Once the wires are in, each of the 36 slots of a motor's stator must be closed toward the bore, so that no wire can spring out and touch the rotor. Lined with film, the slot is 8.7 mm wide at 107 mm from the axis and widens outward by 5° on each side; two steel lips just inside that radius leave a mouth of 3.6 mm, the core is 210 mm long, and the film stands out 6 mm at both ends. The closure may take up to 4 mm of the slot's depth, is driven in from the end, must insulate, and sees about 130 °C and shaking at 100 Hz; 144,000 are used a year.

A strip of one section does this job, so it is sawn from bevelled G10 laminate. The glass keeps it stiff enough to be driven in from one end without buckling, and it insulates.

The edges lean 5° like the slot: 8.7 mm wide on the bore side and 9.2 mm on the copper side. They press the film's legs flat against the teeth over the full thickness, so no bare gap is left beside the wedge. The narrow face rests on the steel lips with about 2.5 mm on each side of the mouth, and cannot pass through it.

The thickness is 3 mm, which leaves the rest of the depth to copper. The length is 222 mm, as long as the film, so the wires stay covered where they leave the core.

CAD program (FreeCAD, mm):

```python
"""Slot wedge. Its bevelled edges press the liner's legs to the teeth and close the insulation"""

import FreeCAD as App
import Part
from FreeCAD import Vector
from math import cos, radians, tan

CORE_LENGTH = 210
SLOTS = 36
SLOT_FROM = 107
SLOT_CENTRE = 128
SLOT_R = 6.5
LINER_T = 0.35
CUFF = 6
WEDGE_T = 3
WEDGE_TOP = SLOT_FROM + WEDGE_T


def slot_half(at, inset=LINER_T):
    """Half the slot's width at a radius."""
    lean = radians(180 / SLOTS)
    return (SLOT_R - inset) / cos(lean) - (SLOT_CENTRE - at) * tan(lean)


WEDGE = [(r, side * slot_half(r)) for r, side in ((SLOT_FROM, -1), (WEDGE_TOP, -1), (WEDGE_TOP, 1), (SLOT_FROM, 1))]

points = [Vector(x, y, 0) for x, y in WEDGE]
profile = Part.Face(Part.makePolygon(points + points[:1]))
wedge = profile.extrude(Vector(0, 0, CORE_LENGTH + 2 * CUFF))

result = wedge
Part.show(result)
```
